- Four of these hold an electronics box above the payload tray of a rover.
- Datum: the tray's top face. The box's underside lies 150 mm above it.
- The box weighs 6.5 kg and has M8 threads, 16 mm deep, in its underside. They form a rectangle of 180 x 75 mm.
- The tray is 4.76 mm thick, with 9 mm holes under those threads. M8 x 16 screws come up from below.
- The box can only be reached from outside, so the legs go on before it is set on the tray.
- Jolts of 3 g in any direction, shared by the four.
- Dry dust, -10 to +35 °C.
- 12 needed a year.

At 3 g the box pushes sideways with 191 N, or 48 N a leg. That is little for the bar itself, so there stiffness and easy fitting matter more than strength; the weak spot is the neck under the stud. I use 19.05 mm round bar of 6061-T6, 150 mm long between its shoulders, at about 113 g.

The top is turned down to an M8 stud in one piece with the leg, so there is no loose stud to lose in the field. It stands 14 mm high, 2 mm less than the depth of the box's thread, and so can't bottom. A relief 3 mm long and 6.2 mm across lies under the thread. It lets the leg screw home until its shoulder seats on the box.

That shoulder must be drawn up tight, so that it takes the bending and not the neck. 48 N over 150 mm is 7.2 N m, which the leg's two ends share. Half of it would put 154 MPa in a neck that bore it alone. All of it, were the thin tray to give at the foot, would put 308 MPa there, and 6061-T6 yields at 276 MPa.

Tighten the leg to 8 N m, and no more. With a friction of 0.15 that presses the shoulder on the box with 4.5 kN, and it takes about 12 N m of bending to start lifting it. The neck then bears about 200 MPa from pull and twist together. The 25 N m usual for a steel M8 would tear it off.

Two flats, 17 mm across and 12 mm long, take an open spanner, both to tighten the leg and to keep it still while the tray's screw is turned. A leg that was round all along would give a spanner no hold, and the tray's screw could then drive it further into the box, past its 8 N m. The flats start 5 mm above the foot, which so keeps its full face on the tray. They leave 4.5 mm of wall round the foot's thread.

The foot has an M8 thread 20 mm deep. The tray's screw reaches 11 mm into it, which is 1.4 diameters.

CAD program (FreeCAD, mm):

```python
"""Avionics leg."""

import FreeCAD as App
import Part
from FreeCAD import Vector

THREAD = {3: 0.5, 4: 0.7, 5: 0.8, 6: 1, 8: 1.25, 10: 1.5, 12: 1.75}
ROD_D = 19.05
AVIONICS_LEG = 150
FLATS, FLATS_L, FLATS_UP = 17, 12, 5  # across, length, height above the foot


def tapped(d, depth):
    """Blind tapped hole that goes up from the origin, drilled three pitches deeper than the thread."""
    core, drilled = round(d - THREAD[d] + 0.01, 1) / 2, depth + 3 * THREAD[d]
    thread = Part.makeCylinder(d / 2, depth + 1, Vector(0, 0, -1))
    drill = Part.makeCylinder(core, drilled - depth, Vector(0, 0, depth))
    tip = Part.makeCone(core, 0, 0.6 * core, Vector(0, 0, drilled))
    return thread.multiFuse([drill, tip])


rod = Part.makeCylinder(ROD_D / 2, AVIONICS_LEG)
rod = rod.makeChamfer(1, [e for e in rod.Edges if isinstance(e.Curve, Part.Circle)])

# M8 stud
neck = Part.makeCylinder(3.1, 3, Vector(0, 0, AVIONICS_LEG))
stud = Part.makeCylinder(4, 11, Vector(0, 0, AVIONICS_LEG + 3))
stud = stud.makeChamfer(0.8, [e for e in stud.Edges if e.BoundBox.ZMin > AVIONICS_LEG + 13])
part = rod.multiFuse([neck, stud]).removeSplitter()

# flats for a spanner
for x in (FLATS / 2, -FLATS / 2 - ROD_D):
    part = part.cut(Part.makeBox(ROD_D, ROD_D, FLATS_L, Vector(x, -ROD_D / 2, FLATS_UP)))

part = part.cut(tapped(8, 20))

result = part.removeSplitter()
Part.show(result)
```
